We need a seal for the lid of a gear chamber on a robot gripper that works in coolant. The joint should reach IP67.

The seal lies on a ledge inside a rebate. Measured from the centre of the joint, the rebate's wall is a rectangle of 119.2 x 48.6 mm crossed with one of 101.6 x 64.4 mm; outer corners have a radius of 2.2 mm, inner ones 4.2 mm. The ledge is 3.2 mm wide along the long sides, where the chamber begins, and 3.4 mm at the ends, where screw lands begin.

Four M3 screws, which stand on the chamber's side of the seal and have bonded seals under their heads, pull the lid down until metal meets metal. Ledge and lid are then 1.3 mm apart. The screws must not have to fight the seal. The joint is opened whenever worn jaws are changed. 1,500 a year.

The lid has to seat on metal under only four small screws, so the seal must give way easily. Solid rubber keeps its volume and would push back hard; closed-cell NBR foam compresses. A sheet of 2 mm, squeezed to the 1.3 mm gap, gives up 35% of its height.

The ring is 3 mm wide and follows the rebate 0.2 mm inside its wall, so it drops in without stretching. On the long sides its inner edge then ends flush with the chamber's wall, and at the ends it stays 0.2 mm off the screw lands. The inner corners swing round at 6.5 mm, which keeps the band at least 3 mm wide there too.

It needs no screw holes, since all screws lie outside or inside the band. A flat ring of one thickness suits a steel-rule die, and a fresh one can go in each time the lid comes off.

The model, in OpenSCAD:

```openscad
// Guide gasket.

$fn = 96;

MOUNT_X = 55;
MOUNT_Y = 28.5;
GASKET_T = 2;
GASKET_GAP = 0.2;
SEAT_Y = 32.2;
TOP_SEAT_X = 59.6;
MOUNT_PAD = 4.2;
TOP_GASKET_W = 3;
eps = 0.01;

module seal_outline(x, inset = 0) {
    pad = MOUNT_PAD + inset;
    r = max(2.2 - inset, 1);
    inner_r = min(pad, 6.5);

    // round the outer corners
    offset(r = r) offset(delta = -r)
        // round the inner corners around the mounts
        offset(r = -inner_r) offset(delta = inner_r)
            union() {
                square([2 * (x - inset), 2 * (MOUNT_Y - pad)], center = true);
                square([2 * (MOUNT_X - pad), 2 * (SEAT_Y - inset)], center = true);
            }
}

difference() {
    linear_extrude(GASKET_T)
        seal_outline(TOP_SEAT_X, GASKET_GAP);
    translate([0, 0, -eps])
        linear_extrude(GASKET_T + 2 * eps)
            seal_outline(TOP_SEAT_X, GASKET_GAP + TOP_GASKET_W);
}
```
